Each silicone finger of a gripper needs a rigid end that locks into an elbow by hand and passes air. Sizes run from the elbow's face.

- Elbow face: D, 22 × 21 mm, flat side toward the tool axis.
- Its socket: 11 mm mouth, 5.5 deep; 9.4 bore to 10.5. Slots 7.3 and 5.3 wide, to radius 8, lead through 60° to ledges 2.5 mm in, ending at 155° and 335° from the round side, anticlockwise from above. A 4 mm ball stands 1.2 proud at radius 9.5, 227°.
- The finger ends in a silicone sleeve, clamped by a steel band 3 mm tall with a D bore of 19.4 × 18.4 mm. In the band's lower half the sleeve is 2.1 mm thick; it runs on 3 mm above, 2.7 mm thick.
- Air at up to 1.2 bar pulls the finger off with 38 N; gripping tilts it with 0.5 Nm.
- Yearly need: 600, with no money for a mould.

Air pulls at the finger with 38 N, and the sleeve's thick end lets it be trapped instead of glued. Below a 7 mm collar stands a spigot with a 14 × 13 mm waist and a 16 × 15 mm barb. The barb leaves 1.7 mm inside the band, so it squeezes the 2.1 mm sleeve by 19%, and the 2.7 mm end cannot slip through.

That end sits in a pocket 4 mm deep. The spare millimetre takes silicone that the band pushes up.

PA12 is sintered upright, and the bayonet on top is then milled: a 10.9 mm neck, lugs 6.5 and 4.5 mm wide, and a nose with a groove for a 6 × 2 O-ring. The wide lug is on the flat side, which gripping tries to open.

The catch dimple is a flat 120° cone, since fingers have only a smooth, low collar to turn. A 4 mm hole carries the air.

The part in CadQuery (millimetres):

```python
"""Root plug. The finger's rigid end: the bayonet above its collar, and below it a barbed spigot in a pocket for the finger's sleeve.

z = 0 is the collar's underside, from which depths run down. The elbow's face lies at z = 7, and the bayonet's axis at x = 10.5."""

import math
import cadquery as cq

LEAD_IN = 0.4
CHANNEL_D = 4
D_WIDTH, D_DEPTH, D_CORNER = 22, 21, 1.2
MOUTH_D = 11
BORE_D = 9.4
BAYONET_PLAY = 0.1
NOSE_H = 10
ENTRY = 0.6
LUGS = ((155, 6.5), (335, 4.5))  # place and width; being unequal, they enter one way round only
LUG_R = 7.6
LUG_TOP = 5
LEDGE = 2.5
LUG_GRIP, LUG_RAMP, LUG_RAMP_ANGLE = 0.03, 0.4, 15  # a ramp leads each lug onto its ledge, where it is tight by LUG_GRIP
GLAND_D = 6.2
GLAND_FOOT = 6.3
GLAND_W = 2.7
BALL_D = 4
BALL_PROUD = 1.2
CATCH_RADIUS, CATCH_ANGLE = 9.5, 227
ROOT_DIMPLE = 120
COLLAR_H = 7
BAND_H = 3
BAND_BORE = 1.3
BORE_CORNER = 2.5
POCKET_DEPTH = 4
WAIST, BARB = 4, 3
SPIGOT = ((-POCKET_DEPTH, WAIST), (1, WAIST), (1.4, BARB), (2.2, BARB), (BAND_H, WAIST))  # depth and inset of its waist, barb and lead
D_CENTRE = D_DEPTH / 2
NECK_D, NOSE_D = MOUTH_D - BAYONET_PLAY, BORE_D - BAYONET_PLAY
LUG_FOOT = LEDGE - LUG_GRIP
CATCH = cq.Location((0, 0, 0), (0, 0, 1), CATCH_ANGLE) * cq.Location((CATCH_RADIUS, 0, 0))
ROOT_JOINT = cq.Location((D_CENTRE, 0, COLLAR_H))  # in the root plug


def d_section(inset=0, corner=D_CORNER, z=0):
    """The outline of elbow, collar and band: its flat side on x = inset, its round back toward +x."""
    half, shoulder = D_WIDTH / 2 - inset, D_DEPTH - D_WIDTH / 2
    return (
        cq.Workplane("XY", origin=(0, 0, z))
        .moveTo(shoulder, half)
        .lineTo(inset + corner, half)
        .tangentArcPoint((inset, half - corner), relative=False)
        .lineTo(inset, corner - half)
        .tangentArcPoint((inset + corner, -half), relative=False)
        .lineTo(shoulder, -half)
        .threePointArc((shoulder + half, 0), (shoulder, half))
        .close()
    )


def d_stack(rows, corner=D_CORNER):
    """A solid through D sections, given as (depth, inset)."""
    wires = [d_section(inset, corner, -depth).val() for depth, inset in rows]
    return cq.Workplane(obj=cq.Solid.makeLoft(wires, True))


def lug_form(place, across, around):
    """A lug: one section drawn out along its radius, trimmed by another that is turned about the axis."""
    trim = cq.Workplane("XZ").polyline(around).close().revolve(360, (0, 0, 0), (0, 1, 0))
    return (
        cq.Workplane("YZ")
        .polyline(across)
        .close()
        .extrude(D_CENTRE)
        .rotate((0, 0, 0), (0, 0, 1), place)
        .intersect(trim)
    )


def bayonet_plug():
    """A neck that centres it, two lugs with a ramp under their leading side, and a nose with the O-ring's gland."""
    neck, nose, gland, gland_top = NECK_D / 2, NOSE_D / 2, GLAND_D / 2, GLAND_FOOT + GLAND_W
    ramp, eased = LUG_RAMP / math.tan(math.radians(LUG_RAMP_ANGLE)), LUG_TOP - ENTRY
    plug = (
        cq.Workplane("XZ")
        .polyline([(0, 0), (neck, 0), (neck, LUG_FOOT), (nose, LUG_FOOT + neck - nose), (nose, GLAND_FOOT), (gland, GLAND_FOOT), (gland, gland_top),
                   (nose, gland_top), (nose, NOSE_H - LEAD_IN), (nose - LEAD_IN, NOSE_H), (0, NOSE_H)])
        .close()
        .revolve(360, (0, 0, 0), (0, 1, 0))
    )
    for place, width in LUGS:
        half = width / 2
        plug = plug.union(
            lug_form(place, [(-half, LUG_FOOT), (half - ramp, LUG_FOOT), (half, LUG_FOOT + LUG_RAMP), (half, eased), (half - ENTRY, LUG_TOP), (ENTRY - half, LUG_TOP), (-half, eased)],
                     [(0, 0), (LUG_R, 0), (LUG_R, eased), (LUG_R - 2 * ENTRY, LUG_TOP + ENTRY), (0, LUG_TOP + ENTRY)])
        )
    return plug


def dimple_depth(cone):
    """How deep a cone of that angle goes, if the elbow's ball just rests in it."""
    return BALL_PROUD - BALL_D / 2 + BALL_D / 2 / math.sin(math.radians(cone / 2))


def dimple(cone):
    depth = dimple_depth(cone)
    seat = cq.Solid.makeCone(0, depth * math.tan(math.radians(cone / 2)), depth, pnt=cq.Vector(0, 0, -depth))
    return seat.moved(CATCH)


plug = (
    d_section()
    .extrude(COLLAR_H)
    .cut(d_stack([(-POCKET_DEPTH, BAND_BORE), (-LEAD_IN, BAND_BORE), (0, BAND_BORE - LEAD_IN)], BORE_CORNER))
    .union(d_stack(SPIGOT))
    .union(cq.Workplane(obj=bayonet_plug().val().moved(ROOT_JOINT)))
    .cut(cq.Workplane(obj=dimple(ROOT_DIMPLE).moved(ROOT_JOINT)))
    .faces(">Z")
    .workplane(origin=(D_CENTRE, 0, 0))
    .hole(CHANNEL_D)
)

result = plug
```
